A wafer robot's round column rises out of its pedestal through an opening far wider than itself. Fans below draw air down through that opening. This part narrows it, to keep small things out and speed up the inward draught.

- Column: 148 mm across, polished aluminium. It slides 350 mm and turns 340°, and must not be touched in normal running.
- Top plate: opening of 166 mm, concentric with the column. The part goes on the plate's flat underside.
- A bearing seat, 22 mm across, lies in that underside with its centre at (0, 98) mm from the column's axis. It must stay uncovered.
- Two rubber buffers, 15 mm across and 10 mm high, hang at (62, 72) and (-62, -72). The carriage squeezes them by up to 6 mm, so nothing else, fastenings included, may hang lower than 4 mm.
- Clean room air, ISO class 5, 15 to 35 °C.
- 300 a year.

The ring has a bore of 150 mm, which leaves 1 mm round the column. The open area falls from π/4 × (166² - 148²) = 4,440 mm² to π/4 × (150² - 148²) = 470 mm², so the air drawn through it passes faster.

It is laser-cut from 2 mm black acetal sheet. A flat ring needs no other forming, and if the column ever brushes it, plastic meets the polished metal. With button heads of 1.65 mm it hangs 3.65 mm below the plate, inside the 4 mm allowed.

The outside is 172 mm, so its edge at 86 mm radius stops 1 mm short of the bearing seat. That leaves too little width outside the 166 mm opening for screws. Six rounded ears therefore reach out to M3 screws on a 184 mm circle. They stand every 60° from the x axis, so the bearing lies midway between two of them, and both buffers hang clear of the ring, by 1.5 mm. Squeezed by 6 mm, though, a buffer swells to about 15 × √(10 / 4) = 24 mm across and presses on the ring's edge. That happens only when the carriage overruns; check the 1 mm round the column afterwards.

The part in FreeCAD (millimetres):

```python
"""Gap ring."""

import math

import FreeCAD as App
import Part
from FreeCAD import Vector

CLEARANCE = {2: 2.4, 3: 3.4, 4: 4.5, 5: 5.5, 8: 9}
GAP_RING_D, GAP_RING_T, GAP_RING_PLAY, GAP_RING_CIRCLE, GAP_RING_EAR = 172, 2, 1, 184, 10
COLUMN_D = 148


def polar(r, angle):
    return Vector(r * math.cos(math.radians(angle)), r * math.sin(math.radians(angle)), 0)


def circle(d, n):
    return [polar(d / 2, 360 * k / n) for k in range(n)]


def drill(shape, places, d, depth):
    """Holes upward from each place."""
    return shape.cut([Part.makeCylinder(d / 2, depth, place) for place in places])


def make_ear():
    """The ear on +x, with a round outer end."""
    r = GAP_RING_EAR / 2
    x0, x1 = GAP_RING_CIRCLE / 2 - GAP_RING_EAR, GAP_RING_CIRCLE / 2
    a, b, c, d = Vector(x0, -r, 0), Vector(x1, -r, 0), Vector(x1, r, 0), Vector(x0, r, 0)
    outline = Part.Wire([
        Part.LineSegment(a, b).toShape(),
        Part.Arc(b, Vector(x1 + r, 0, 0), c).toShape(),
        Part.LineSegment(c, d).toShape(),
        Part.LineSegment(d, a).toShape(),
    ])
    return Part.Face(outline).extrude(Vector(0, 0, GAP_RING_T))


def corners(shape):
    """The upright edges at which the ears meet the disc."""
    found = []
    for e in shape.Edges:
        c = e.CenterOfMass
        if abs(c.z - GAP_RING_T / 2) < 1e-3 and abs(math.hypot(c.x, c.y) - GAP_RING_D / 2) < 1e-3:
            found.append(e)
    return found


GAP_RING_SCREWS = circle(GAP_RING_CIRCLE, 6)


def make_gap_ring():
    """Narrows the gap round the column from below, which keeps small things out and speeds the fan's inward draught"""
    ear = make_ear()
    n = len(GAP_RING_SCREWS)
    ears = [ear.rotated(Vector(0, 0, 0), Vector(0, 0, 1), 360 * k / n) for k in range(n)]
    p = Part.makeCylinder(GAP_RING_D / 2, GAP_RING_T).multiFuse(ears).removeSplitter()
    p = p.makeFillet(3, corners(p))
    p = p.cut(Part.makeCylinder(COLUMN_D / 2 + GAP_RING_PLAY, GAP_RING_T))
    return drill(p, GAP_RING_SCREWS, CLEARANCE[3], GAP_RING_T)


result = make_gap_ring()
Part.show(result)
```
